This panel closes the front of a benchtop marking machine's housing and holds its two switches. Datum: x rearward from the cover's front edge, y from the middle, z up from the bed.

- Bed: M4 threads at x -8, y ±86, to be reached from the front.
- Cover: slides on from behind, inside 267.6 wide and 169.8 high. M4 screws enter from both sides at x 7, z 22 and 87, and need threads here.
- Moving arm: passes through, 52 wide, z 109 to 155. A rubber wiper above it, 40 wide, moves sideways with it and reaches z 160.5. Its middle travels y ±87. A rubber frame covers 6 mm at each end of the opening.
- Two curtain tracks, 262 long, are welded behind at z 92 to 98 and 162 to 168.
- Rocker switch at y -90, z 55: cut-out 19.2 x 13, snaps into a thin wall. Push button M10 at y -90, z 36.5.
- Earth: the rocker switches 230 V mains, so an M4 stud for the earth wire is welded behind at y -88, z 12.

Hands touch it daily. 2,000 a year.

The panel needs holes in one plane and threads at right angles to it, which suits laser-cut and bent sheet. I use 1.2 mm DC01, thin enough for the rocker's snaps, powder coated with the earth stud masked, so that its contact stays bare.

The window is 252 x 53 mm. The arm sweeps 226 mm, so 13 mm remain at each end, 7 mm inside the rubber. That leaves only about 6 mm of flat above the window and 5 mm beside it. The 10 mm top lip and 15 mm side flanges stiffen those strips.

The side flanges also carry the cover's threads, as clinch nuts in 5.4 mm holes. The foot turns forwards, so its two screws can be driven with the housing full. Outside, the panel is 267 wide and 169.5 high, 0.3 mm clear of the cover at the sides and top.

The side flanges are bent first, then lip and foot. The window's edges and the toe of the foot are broken 0.3 mm, since hands meet them.

The part in build123d (millimetres):

```python
"""Front panel."""

from build123d import *

LOW = (Align.CENTER, Align.CENTER, Align.MIN)
BOTH = (-1, 1)
CLEAR = {3: 3.4, 4: 4.5, 5: 5.5, 6: 6.6}
CLINCH = {3: (4.2, 6.3, 1.5), 4: (5.4, 7.9, 2)}  # shank, body, height
BED_W = 270
EDGE_BREAK = 0.3
SHEET_T = 1.2
COVER_H = 171
COVER_SCREW_X = 7
COVER_SCREW_Z = (22, 87)
PANEL_X, PANEL_FOOT, PANEL_SIDE, PANEL_LIP, PANEL_PLAY = -1, 13, 15, 10, 0.3
WRAP_W = BED_W - 2 * SHEET_T
PANEL_W, PANEL_H = WRAP_W - 2 * PANEL_PLAY, COVER_H - SHEET_T - PANEL_PLAY
PANEL_SCREWS = [(-8, s * 86) for s in BOTH]
WINDOW_W = 252
WINDOW_H = 53
WINDOW_Z = 134.5
WINDOW_R = 3
SWITCH_Y, ROCKER_Z, BUTTON_Z = -90, 55, 36.5
ROCKER_CUT = (19.2, 13)
BUTTON_THREAD = 10


def flange(root, out, turn, width, height, t):
    """A square bend of inner radius t with its leg. root: the middle of the flat's edge, on the bend's outer side; height is measured from that side."""
    plane = Plane(root, x_dir=out, z_dir=Vector(out).cross(Vector(turn)))
    with BuildPart() as leg:
        with BuildSketch(plane):
            with Locations((0, 2 * t)):
                Circle(2 * t)
                Circle(t, mode=Mode.SUBTRACT)
            Rectangle(2 * t, 2 * t, align=Align.MIN, mode=Mode.INTERSECT)
            with Locations((t, 2 * t)):
                Rectangle(t, height - 2 * t, align=Align.MIN)
        extrude(amount=width / 2, both=True)
    return leg.part


brushed = True

bend = 2 * SHEET_T
wide, high = PANEL_W - 2 * bend, PANEL_H - 2 * bend
with BuildPart() as panel:
    with BuildSketch(Plane.YZ.offset(PANEL_X)):
        with Locations((0, PANEL_H / 2)):
            Rectangle(wide, high)
        with Locations((0, WINDOW_Z)):
            RectangleRounded(WINDOW_W, WINDOW_H, WINDOW_R, mode=Mode.SUBTRACT)
        with Locations((SWITCH_Y, ROCKER_Z)):
            Rectangle(*ROCKER_CUT, mode=Mode.SUBTRACT)
        with Locations((SWITCH_Y, BUTTON_Z)):
            Circle(BUTTON_THREAD / 2 + 0.15, mode=Mode.SUBTRACT)
    extrude(amount=SHEET_T)
    add(flange((PANEL_X + SHEET_T, 0, bend), (0, 0, -1), (-1, 0, 0), wide, PANEL_FOOT + SHEET_T, SHEET_T))
    add(flange((PANEL_X, 0, PANEL_H - bend), (0, 0, 1), (1, 0, 0), wide, PANEL_LIP, SHEET_T))
    for s in BOTH:
        add(flange((PANEL_X, s * wide / 2, PANEL_H / 2), (0, s, 0), (1, 0, 0), high, PANEL_SIDE, SHEET_T))
    with Locations(*PANEL_SCREWS):
        Cylinder(CLEAR[4] / 2, SHEET_T, align=LOW, mode=Mode.SUBTRACT)
    with BuildSketch(Plane.XZ):
        with Locations(*[(COVER_SCREW_X, z) for z in COVER_SCREW_Z]):
            Circle(CLINCH[4][0] / 2)
    extrude(amount=BED_W / 2, both=True, mode=Mode.SUBTRACT)
    if brushed:
        toe = panel.edges().filter_by(Axis.Y).group_by(Axis.X)[0]
        window = [edge for face in panel.faces().sort_by(SortBy.AREA)[-2:] for edge in face.inner_wires().sort_by(SortBy.LENGTH)[-1].edges()]
        chamfer([*toe, *window], EDGE_BREAK)

result = panel.part
```
